Base of a turbomolecular pump, 1,000 a year: it carries everything, gathers gas at 4 mbar and sheds 50 W into 35 °C air, staying under 60 °C with 1 l/min of water or a 120 mm fan below. In millimetres, heights (h) from its floor and angles from the side inlet, it meets the envelope (bore 138, seat h64, twelve M4 on 146), stators (outside 137.9, seat h89, two 2.5 dowels on 128.6 at ±90°), motor (44 by 18, from h36), bearing mounts (44, seats h18 and h77, three M3 on 51), cap (85, face h10, four M4 on 76), exhaust (M14x1, 54°, h44), socket (14, 105°, h44, four M3 on an 18.3 square), earth terminal (M3 on 112, 55°, h73), vent plug (M6, −27°, h28), two G1/8 water fittings and four M5 fan pillars on 112. The hose pulls 200 N, 48 mm outside its port; a seized rotor gives 2.4 kNm.

Fins, a gas collector and true bearing seats must share one vacuum-tight piece. At 1,000 a year, a gravity die casting in A356 saves hours of milling the first two. Its seats are machined and its pores sealed.

The 30 mm fins taper from 5.8 to 3.2 mm, about 2.5° a side, so they leave the die. An 8.8 mm drilled passage takes water, so one casting suits both kinds of site. The collector is about 15 mm wide and runs deep round 234°. Over the water it is shallow, leaving 63 − 49.4 = 13.6 mm of metal.

One 44 mm bore, broken by the motor's ledge and a slot for the leads, takes motor and mounts. Boring it in one chucking lines up the bearings.

In a seizure each envelope screw pushes with 2,400 / (12 × 0.073) = 2,740 N on a 6 mm flange: 2,740 / (4 × 6) = 114 MPa. A boss inside the collector lengthens the exhaust thread against the hose's pull.

The model, in FreeCAD:

```python
"""Base."""

import math
import FreeCAD as App
import Part
from FreeCAD import Vector

SLIP = 0.05
EDGE = 0.5
G_EIGHTH = 9.728  # G1/8 pipe thread, ISO 228
PITCH = {3: 0.5, 4: 0.7, 5: 0.8, 6: 1, 8: 1, G_EIGHTH: 0.907, 14: 1}
CLEAR = {3: 3.4, 4: 4.5, 6: 6.6}
TAP_DEPTH, M4_DEPTH, DRILL_POINT = 8, 10, 0.18  # the point of a 140 degree drill, in diameters
SQUEEZE, GLAND = 0.76, 1.35  # depth and width of an O-ring's groove, in cords
BODY_RING = (131, 3)
CAP_RING = (62, 2)
PORT_RING = (15, 2)
VENT_RING = (7, 1.5)
BODY_GROOVE_R = 66.75
FLANGE_Z = 58  # above the floor
FLANGE_R = 93.5
JACKS = 3
DRAG_BORE_R = 69
BODY_R, CORE_R = 62, 46
FINS, FIN_H, FIN_FOOT_R, FIN_TIP, FIN_ROOT = 20, 30, 59, 3.2, 5.8
STOCK, DRAFT, CAST_FILLET = 1.2, 0.045, 1.5  # machining stock; slope and corners of the cast walls
POCKET_X, POCKET_Y, POCKET_Z, POCKET_CORNER = 38.5, -33, 35, 5  # for the water fittings
WATER_Y, WATER_Z, WATER_D = -41, 45, 8.8
FAN_SCREW_R, FAN_SCREWS = 56, 4  # M5 threads between the fins, for the fan kit's pillars
PORT_R, PORT_TOP, PORT_FLAT_W = 60.5, 57, 30  # the flats that carry the ports
VENT_AT, VENT_Z, VENT_WELL_D, PAD_FOOT_R, PAD_H = -27, 28, 13.5, 55.5, 18
VENT_M, VENT_WELL_H, VENT_DEPTH = 6, 4, 20
EXHAUST_AT, SOCKET_AT, PORT_Z, PORT_D, PORT_DEPTH = 54, 105, 44, 14, 19
STUB_BOSS_AT, STUB_BOSS_R, STUB_BOSS_H = 53.5, 11.5, 19  # lengthens the stub's thread into the collector
LUG_R, LUG_T, LUG_SCREW_R, LUG_SCREWS, LUG_SCREW_AT, LUG_JACK_AT = 77, 6, 73, 12, 5, 20  # flange to the envelope
BODY_GROOVE_Z, STACK_Z, RECESS_R = 69, 89, 61.5  # spigot's seal; seat of the stator stack
TOWER_R, COLLECTOR_R, COLLECTOR_Z, BRIDGE_Z = 33, 48, 36, 63  # the ring in which the gas collects, shallow over the water
MOTOR_R, LOWER_SEAT_Z, UPPER_SEAT_Z, ROOM_R = 22, 18, 77, 31  # one bore takes the motor and both mounts
LEDGE_R, LEDGE_H = 21, 7  # the motor's stator stands on this ledge
LEAD_SLOT_W, LEAD_SLOT_Z, EARTH_R, EARTH_AT, EARTH_Z = 10, 55, 56, 55, 73
GUTTER_R = (TOWER_R + COLLECTOR_R) / 2
COVER_SCREW_R = 25.5
COVER_SCREWS = 3
COVER_SCREW_AT = 60
MOTOR_Z = 45
MOTOR_STACK = 18
CAP_Z = 10
CAP_R = 42.5
CAP_SCREW_R = 38
CAP_SCREWS = 4
LEDGE_Z = MOTOR_Z - MOTOR_STACK / 2
DOWEL_R = 64.3
DOWEL_D = 2.5
DOWEL_DEPTH = 7
DOWEL_FIT = 0.01
PLUG_THREAD = 9
SOCKET_HOLES = 18.3
SEAM_BEHIND = 99


def turned(profile, arc=360):
    """The solid that an (r, z) outline sweeps about the z axis."""
    points = [Vector(r, 0, z) for r, z in profile]
    face = Part.Face(Part.makePolygon(points + points[:1]))
    return face.revolve(Vector(0, 0, 0), Vector(0, 0, 1), arc)


def ring(inner, outer, z, height, arc=360):
    return turned([(inner, z), (outer, z), (outer, z + height), (inner, z + height)], arc)


def spun(shape, angle):
    """A copy of the shape, turned about the z axis."""
    return shape.rotated(Vector(0, 0, 0), Vector(0, 0, 1), angle)


def around(shape, count, start=0):
    """Copies of the shape, evenly spaced about the z axis."""
    return [spun(shape, start + i * 360 / count) for i in range(count)]


def rounded(shape, radius, z, beyond=0):
    """The shape with a fillet on its circular edges at height z, if they are larger than beyond."""
    edges = [e for e in shape.Edges if isinstance(e.Curve, Part.Circle)
             and abs(e.CenterOfMass.z - z) < 0.01 and e.Curve.Radius > beyond]
    return shape.makeFillet(radius, edges)


def tapped(m, depth, way=-1):
    """A blind tapped hole below z = 0, or above it if way is 1, with its tap drill's point."""
    core, end = (m - PITCH[m]) / 2, depth + 3 * PITCH[m]
    return turned([(0, 0), (m / 2, 0), (m / 2, way * depth), (core, way * depth), (core, way * end),
                   (0, way * (end + 2 * DRILL_POINT * core))])


def radial_bore(angle, r, z, radius, depth):
    """A cylinder that goes inward from a place on a round wall."""
    return spun(Part.makeCylinder(radius, depth, Vector(r, 0, z), Vector(-1, 0, 0)), angle)


def gutter(floor, start, arc):
    """A stretch of the collector, with cast walls and a rounded floor."""
    low, high = DRAFT * (floor - COLLECTOR_Z), DRAFT * (STACK_Z - COLLECTOR_Z)
    stretch = turned([(TOWER_R - low, floor), (COLLECTOR_R + low, floor),
                      (COLLECTOR_R + high, STACK_Z), (TOWER_R - high, STACK_Z)], arc)
    return spun(rounded(stretch, 2 * CAST_FILLET, floor), start)


def gas_collector():
    """The two halves of the room in which the gas collects, the second around the stub's boss."""
    end_r, end_h = COLLECTOR_R - GUTTER_R, STACK_Z - COLLECTOR_Z
    end = Part.makeCone(end_r, end_r + DRAFT * end_h, end_h, Vector(GUTTER_R, 0, COLLECTOR_Z), Vector(0, 0, 1), 180)
    end = spun(rounded(end, 2 * CAST_FILLET, COLLECTOR_Z), 180 - VENT_AT)
    half = gutter(COLLECTOR_Z, 90, 90 - VENT_AT).fuse(end).removeSplitter()
    half = half.fuse(gutter(BRIDGE_Z, 180 - VENT_AT, 90 + VENT_AT)).removeSplitter()

    boss = Part.makeCone(STUB_BOSS_R, STUB_BOSS_R - DRAFT * STUB_BOSS_H, STUB_BOSS_H, Vector(STUB_BOSS_AT, 0, COLLECTOR_Z))
    boss = rounded(boss, CAST_FILLET, COLLECTOR_Z + STUB_BOSS_H)
    return half, half.mirror(Vector(0, 0, 0), Vector(1, 0, 0)).cut(spun(boss, EXHAUST_AT))


def fin_gap():
    """The gap between the fins at 0 and at 360 / FINS degrees."""
    fin = Part.Face(Part.makePolygon([
        Vector(0, -FIN_TIP / 2, 0), Vector(0, FIN_TIP / 2, 0), Vector(0, FIN_ROOT / 2, FIN_H),
        Vector(0, -FIN_ROOT / 2, FIN_H), Vector(0, -FIN_TIP / 2, 0)])).extrude(Vector(FLANGE_R, 0, 0))
    core = Part.makeBox(CORE_R, CORE_R, 2 * FIN_H, Vector(0, -CORE_R / 2, -FIN_H / 2))
    core = core.rotated(Vector(CORE_R, 0, 0), Vector(0, 1, 0), math.degrees(DRAFT))
    gap = ring(CORE_R / 2, LUG_R, 0, FIN_H, 360 / FINS)
    gap = gap.cut(spun(core, 180 / FINS)).cut(fin).cut(spun(fin, 360 / FINS))
    edges = [e for e in gap.Edges if e.CenterOfMass.z > 1 and e.CenterOfMass.x < (BODY_R + LUG_R) / 2]
    return gap.makeFillet(CAST_FILLET, edges)


SPIGOT_R = DRAG_BORE_R - SLIP
FOOT_H = FIN_H * (BODY_R - FIN_FOOT_R) / (BODY_R + STOCK - FIN_FOOT_R)  # the cast foot runs out into the turned body
BASE_BODY = [(FIN_FOOT_R, 0), (BODY_R, FOOT_H), (BODY_R, FLANGE_Z), (LUG_R - EDGE, FLANGE_Z), (LUG_R, FLANGE_Z + EDGE)]
BASE_SPIGOT = [(SPIGOT_R - EDGE, STACK_Z), (SPIGOT_R, STACK_Z - 1.5), (SPIGOT_R, FLANGE_Z + LUG_T), (LUG_R, FLANGE_Z + LUG_T)]
BASE_BORE = [(RECESS_R, STACK_Z), (RECESS_R, UPPER_SEAT_Z), (MOTOR_R + EDGE, UPPER_SEAT_Z),
             (MOTOR_R, UPPER_SEAT_Z - 1), (MOTOR_R, LEDGE_Z), (LEDGE_R, LEDGE_Z)]
BASE_LOWER_BORE = [(LEDGE_R, LEDGE_Z - LEDGE_H), (MOTOR_R, LEDGE_Z - LEDGE_H), (MOTOR_R, LOWER_SEAT_Z)]
CAP_GLAND_R, CAP_GLAND_Z = ROOM_R + GLAND * CAP_RING[1], CAP_Z + SQUEEZE * CAP_RING[1]
BASE_UNDERSIDE = [(CAP_R + 0.3, 0), (CAP_R + 0.3, CAP_Z), (CAP_GLAND_R, CAP_Z), (CAP_GLAND_R, CAP_GLAND_Z),
                  (ROOM_R, CAP_GLAND_Z), (ROOM_R, LOWER_SEAT_Z)]
PORT_GLAND_R, VENT_GLAND_R = PORT_D / 2 + GLAND * PORT_RING[1], VENT_M / 2 + GLAND * VENT_RING[1]
VENT_TAP_DEPTH, VENT_BORE = PLUG_THREAD + 2, VENT_M - PITCH[VENT_M]

outline = BASE_BODY + BASE_SPIGOT[::-1] + BASE_BORE + BASE_LOWER_BORE + BASE_UNDERSIDE[::-1]
base = spun(turned(outline), SEAM_BEHIND)
base = rounded(base, CAST_FILLET, 0, beyond=CORE_R)
for half_collector in gas_collector():
    base = base.cut(half_collector)

gap = fin_gap()
# two gaps stay filled as the vent's pad
base = base.cut([spun(gap, VENT_AT + i * 360 / FINS) for i in range(1, FINS - 1)])
pad_end_r = 2 * PORT_R - PAD_FOOT_R
under_pad = Part.Face(Part.makePolygon([
    Vector(PAD_FOOT_R, -PORT_FLAT_W, 0), Vector(pad_end_r, -PORT_FLAT_W, 0),
    Vector(pad_end_r, -PORT_FLAT_W, 2 * PAD_H), Vector(PAD_FOOT_R, -PORT_FLAT_W, 0)])).extrude(Vector(0, 2 * PORT_FLAT_W, 0))
base = base.cut(spun(under_pad, VENT_AT))

base = base.cut(ring(BODY_GROOVE_R, LUG_R, BODY_GROOVE_Z, GLAND * BODY_RING[1]))

# the water passage, with a G1/8 port at each end
pocket = Part.makeBox(BODY_R, BODY_R, PORT_TOP - POCKET_Z, Vector(POCKET_X, POCKET_Y - BODY_R, POCKET_Z))
pocket = pocket.makeFillet(POCKET_CORNER, [e for e in pocket.Edges if e.BoundBox.XLength > 1])
water_port = Part.makeCylinder(G_EIGHTH / 2, TAP_DEPTH, Vector(POCKET_X, WATER_Y, WATER_Z), Vector(-1, 0, 0))
for cutter in (pocket, water_port):
    base = base.cut(cutter).cut(cutter.mirror(Vector(0, 0, 0), Vector(1, 0, 0)))
base = base.cut(Part.makeCylinder(WATER_D / 2, 2 * POCKET_X, Vector(-POCKET_X, WATER_Y, WATER_Z), Vector(1, 0, 0)))

# port flats
flat = Part.makeBox(2 * (BODY_R - PORT_R), PORT_FLAT_W, PORT_TOP, Vector(PORT_R, -PORT_FLAT_W / 2, 0))
base = base.cut([spun(flat, at) for at in (VENT_AT, EXHAUST_AT, SOCKET_AT)])
for at in (EXHAUST_AT, SOCKET_AT):
    base = base.cut(radial_bore(at, PORT_R, PORT_Z, PORT_D / 2, PORT_DEPTH))
    base = base.cut(radial_bore(at, PORT_R, PORT_Z, PORT_GLAND_R, SQUEEZE * PORT_RING[1]))
socket_screw = tapped(3, TAP_DEPTH - 1).rotated(Vector(0, 0, 0), Vector(0, 1, 0), 90)
base = base.cut([spun(socket_screw.translated(Vector(PORT_R, y, PORT_Z + z)), SOCKET_AT)
                 for y in (-SOCKET_HOLES / 2, SOCKET_HOLES / 2) for z in (-SOCKET_HOLES / 2, SOCKET_HOLES / 2)])

vent_r = PORT_R - VENT_WELL_H
base = base.cut(radial_bore(VENT_AT, PORT_R, VENT_Z, VENT_WELL_D / 2, VENT_WELL_H))
base = base.cut(radial_bore(VENT_AT, vent_r, VENT_Z, VENT_GLAND_R, SQUEEZE * VENT_RING[1]))
base = base.cut(radial_bore(VENT_AT, vent_r, VENT_Z, VENT_M / 2, VENT_TAP_DEPTH))
base = base.cut(radial_bore(VENT_AT, vent_r, VENT_Z, VENT_BORE / 2, VENT_DEPTH))
# the air rises into the collector, clear of the bearings
base = base.cut(spun(Part.makeCylinder(VENT_M / 2, COLLECTOR_Z - VENT_Z, Vector(GUTTER_R, 0, VENT_Z)), VENT_AT))

# for the leads
lead_slot = Part.makeBox(2 * LEAD_SLOT_W, LEAD_SLOT_W, STACK_Z - LEAD_SLOT_Z,
                         Vector((MOTOR_R + TOWER_R) / 2 - LEAD_SLOT_W, -LEAD_SLOT_W / 2, LEAD_SLOT_Z))
base = base.cut(spun(lead_slot, SOCKET_AT))

lug_hole = Part.makeCylinder(CLEAR[4] / 2, LUG_T, Vector(LUG_SCREW_R, 0, FLANGE_Z))
base = base.cut(around(lug_hole, LUG_SCREWS, LUG_SCREW_AT))
jack_hole = Part.makeCylinder(4 / 2, LUG_T, Vector(LUG_SCREW_R, 0, FLANGE_Z))  # M4 threads that jack the envelope off
base = base.cut(around(jack_hole, JACKS, LUG_JACK_AT))
dowel_hole = Part.makeCylinder((DOWEL_D - DOWEL_FIT) / 2, DOWEL_DEPTH + EDGE, Vector(DOWEL_R, 0, STACK_Z), Vector(0, 0, -1))
base = base.cut(around(dowel_hole, 2, 90))
cover_screw = tapped(3, TAP_DEPTH).translated(Vector(COVER_SCREW_R, 0, UPPER_SEAT_Z))
base = base.cut(around(cover_screw, COVER_SCREWS, SOCKET_AT + COVER_SCREW_AT))

# seat of the earth terminal
near, far, half = EARTH_R - LEAD_SLOT_W, EARTH_R, LEAD_SLOT_W / 2
earth_seat = Part.Face(Part.Wire([
    Part.LineSegment(Vector(near, -half, EARTH_Z), Vector(far, -half, EARTH_Z)).toShape(),
    Part.Arc(Vector(far, -half, EARTH_Z), Vector(far + half, 0, EARTH_Z), Vector(far, half, EARTH_Z)).toShape(),
    Part.LineSegment(Vector(far, half, EARTH_Z), Vector(near, half, EARTH_Z)).toShape(),
    Part.Arc(Vector(near, half, EARTH_Z), Vector(near - half, 0, EARTH_Z), Vector(near, -half, EARTH_Z)).toShape(),
])).extrude(Vector(0, 0, UPPER_SEAT_Z - EARTH_Z))
base = base.cut(spun(earth_seat, EARTH_AT))
base = base.cut(spun(tapped(3, TAP_DEPTH).translated(Vector(EARTH_R, 0, EARTH_Z)), EARTH_AT))

fan_screw = tapped(5, TAP_DEPTH, 1).translated(Vector(FAN_SCREW_R, 0, FIN_H))
base = base.cut(around(fan_screw, FAN_SCREWS))
lower_cover_screw = tapped(3, TAP_DEPTH, 1).translated(Vector(COVER_SCREW_R, 0, LOWER_SEAT_Z))
base = base.cut(around(lower_cover_screw, COVER_SCREWS, COVER_SCREW_AT))
cap_screw = tapped(4, M4_DEPTH, 1).translated(Vector(CAP_SCREW_R, 0, CAP_Z))
base = base.cut(around(cap_screw, CAP_SCREWS))

result = base.removeSplitter()
Part.show(result)
```
